A small petrol engine stands on a snail-shaped fan casing that is held only at its foot, and this part ties the casing to a welded aluminium frame tube behind it, so that a 150 N pull on the starter cord doesn't rock it; 30 are needed a year, outdoors. From the fan's axis, with x to the right and y to the rear, the tube's flat front face lies at y = 120 mm, and two lugs with M5 screws from below stand at (84, 59) and (-97, 82) mm. The casing's round wall lies between them, 96 mm from the axis at the first lug and growing to 120 mm at the second, and the part must lie under the lugs.

The two lugs and the tube's face lie round the casing, so the stay is one flat plate with two ears that reach past it. A single plate holds both lugs at a fixed distance, which two separate links would not.

It is laser-cut from 5 mm 5052, which can be welded to the tube along its straight rear edge. The ears are about 16.5 and 18.5 mm wide at their screws and widen toward the tube, where the bending from a sideways pull is greatest.

The inner edge is an arc of 108 mm radius that follows the casing. At its highest point, about 9 mm of plate is left in front of the tube, enough to join the ears. The casing's wall isn't a true arc, so the air varies: seen from above, it is 1 mm at both lugs, 1.8 mm near the second, but only 0.3 mm about 23 degrees past the first. The plate lies at least 5 mm below the casing's widest line, where the round wall has drawn back by another 0.5 mm, which leaves 0.8 mm at the tightest place. If a rough casing touches there, the plate's edge is filed back.

The 5.5 mm holes are drilled after welding, in a jig, because welding heat would pull them off the lugs.

The model, in OpenSCAD:

```openscad
// Engine stay. About the fan's axis, with the plate's underside at z = 0: from the front face of the bow, which is the frame tube, two ears reach round the fan's casing and under its rear lugs.

$fn = 96;

POST_TUBE = [30, 30, 2];
CLEAR_5 = 5.5;  // clearance hole, ISO 273
BLADE_Y = -364;
BOW_Y = -250;
// it ties the fan, with its engine, to the frame tube
ENGINE_STAY_T = 5;
ENGINE_STAY_EYE = 18;
ENGINE_STAY_GAP = 1;
ENGINE_STAY_FLARE = 14;
PINION_AT = [72, -21];
SCROLL_R = [66, 115];
SCROLL_TUBE = [44, 70];
FAN_LUG_D = 14;
FAN_LUGS_A = [185, 35, 140, 228, 268];
eps = 0.01;

BOW_FRONT = BOW_Y - POST_TUBE[1] / 2;
MOUNT_REACH = BOW_FRONT - BLADE_Y - PINION_AT[1];

function polar(r, a) = r * [cos(a), sin(a)];

// The scroll's centre radius and diameter, a degrees from its tongue.
function scroll_at(a) = [for (d = [SCROLL_R, SCROLL_TUBE]) d[0] + (d[1] - d[0]) * a / 270];

// A point a degrees from the scroll's tongue, gap outside its casing.
function off_scroll(a, gap) = polar(scroll_at(a)[0] + scroll_at(a)[1] / 2 + gap, a);

// The centre of the circle through three points.
function arc_center(a, b, c) =
    let (u = b - a, v = c - a)
    a + [v[1] * (u * u) - u[1] * (v * v), u[0] * (v * v) - v[0] * (u * u)] / (2 * cross(u, v));

function reversed(points) = [for (i = [len(points) - 1 : -1 : 0]) points[i]];

r = ENGINE_STAY_EYE / 2;
first = FAN_LUGS_A[1];
last = FAN_LUGS_A[2];
inner = off_scroll(first, FAN_LUG_D / 2);
outer = off_scroll(last, FAN_LUG_D / 2);

// An ear's edge from the bow, round its outer corner, to its inner corner; s is the side it flares to.
function ear(p, s, steps = 24) =
    let (
        lean = atan((ENGINE_STAY_FLARE - r) / (MOUNT_REACH - p[1] + r)),
        reach = r / tan((90 + lean) / 2),
        center = [p[0] + s * (r - reach), p[1]]
    )
    concat(
        [[p[0] + s * ENGINE_STAY_FLARE, MOUNT_REACH]],
        [for (i = [0 : steps])
            let (a = -lean - (90 - lean) * i / steps)
            center + r * [s * cos(a), sin(a)]],
        [[p[0] - s * r, p[1] - r]]
    );

scroll_start = off_scroll(first, ENGINE_STAY_GAP);
scroll_center = arc_center(
    scroll_start,
    off_scroll((first + last) / 2, ENGINE_STAY_GAP),
    off_scroll(last, ENGINE_STAY_GAP)
);

difference() {
    linear_extrude(ENGINE_STAY_T)
        polygon(concat(ear(inner, 1), reversed(ear(outer, -1))));

    // round the scroll
    translate([scroll_center[0], scroll_center[1], -eps])
        cylinder(r = norm(scroll_start - scroll_center), h = ENGINE_STAY_T + 2 * eps, $fn = 360);

    // casing screws
    for (p = [inner, outer])
        translate([p[0], p[1], -eps])
            cylinder(d = CLEAR_5, h = ENGINE_STAY_T + 2 * eps);
}
```
